The removable head of a pipette has a hollow neck that turns inside a ring. This part sits on the neck's end, keeps the ring on and carries a spring washer. Heights are from the ring's upper face.
- Neck, in glass-filled PPS: M11 × 0.75 from 0 to 5 mm, where it ends. A 7.96 mm tube slides through it and on upward.
- The ring must keep its 0.2 mm of end play, however hard this part is tightened.
- Split wave washer: 11.4 mm inside, 15 mm outside, 1.6 mm high when free. It gives 25 N at 0.8 mm, against a ledge in the handle at 7 mm, and must stay on when the head is off.
- The socket round it is 15.5 mm across; the hole in the ledge is 13.1 mm. A moving cup comes down to 11 mm.
- Pressing on tips drives the neck up with 240 N, through the flattened washer.
- Autoclave, 121 °C for 20 minutes; 6,000 a year.

If this nut tightened against the ring, the head would no longer turn. So it has an inner shoulder that bottoms on the neck's end, 5 mm up, and its lower face bears on the ring without clamping it. An epoxy that stands the autoclave goes into the thread, or turning the head could work the nut loose.

I mould it in PPS-GF40, like the neck. Both then grow alike in the autoclave, and the material stays stiff at 121 °C. The thread's core unscrews. Two side slides form the spigot, as its bead is too stiff to be pulled out of a plain cavity.

Above the shoulder is a flange 1.2 mm thick and 15 mm across. It puts the washer's seat at 6.2 mm, 0.8 mm under the ledge, where the washer gives 25 N. The 240 N shears this flange on π × 11 × 1.2 = 41 mm², which is 6 N/mm².

An 11.2 mm spigot centres the washer. It runs 1.7 mm up to a bead, so the 1.6 mm washer can relax fully. The bead is 11.8 mm across, and the split washer springs over it. The 8.4 mm bore clears the sliding tube.

Two flats, 14 mm apart, take a spanner.

The part in OpenSCAD (millimetres):

```openscad
// Neck nut. Bottoms on the neck's end and bears on the coupling ring. Its spigot keeps the wave washer behind a bead. The ring's upper face, the brief's zero, is at z = 141.5 here.

$fn = 96;

DRAFT = 0.6;
PLAY = 0.2;
NECK_BORE = 8;
THREAD_D = 11;
RING_TOP = 141.5;
LEDGE_Z = 148.5;
NUT_D = 15;
WAVE_BORE = 11.4;
WAVE_H = 0.8;
NUT_TOP = LEDGE_Z - WAVE_H;
NECK_TOP = NUT_TOP - 1.2;
eps = 0.01;

spigot = (WAVE_BORE - PLAY) / 2;
bore = NECK_BORE / 2 + PLAY;

// A profile of (radius, z) revolved about Z.
module turned(profile) {
    rotate_extrude() polygon(profile);
}

// Rectangular pockets, of that size at start, that narrow toward end and open below start.
module pockets(places, size, start, end) {
    low = size + 2 * eps * tan(DRAFT) * [1, 1];
    high = size - 2 * (end - start) * tan(DRAFT) * [1, 1];
    for (p = places)
        translate([p[0], p[1], start - eps])
            linear_extrude(height = end - start + eps, scale = [high[0] / low[0], high[1] / low[1]])
                square(low, center = true);
}

function pair(x, y = 0) = [[-x, y], [x, y]];

difference() {
    turned([
        [THREAD_D / 2, RING_TOP],
        [NUT_D / 2 - 0.1, RING_TOP],
        [NUT_D / 2, NUT_TOP],
        [spigot, NUT_TOP],
        [spigot, NUT_TOP + 1.7],
        [spigot + 0.3, NUT_TOP + 2],
        [spigot - 0.2, NUT_TOP + 2.8],
        [bore, NUT_TOP + 2.8],
        [bore + 0.05, NECK_TOP],
        [THREAD_D / 2, NECK_TOP]
    ]);
    pockets(pair(NUT_D / 2), [1, NUT_D], RING_TOP, NECK_TOP);  // 14 across flats
}
```
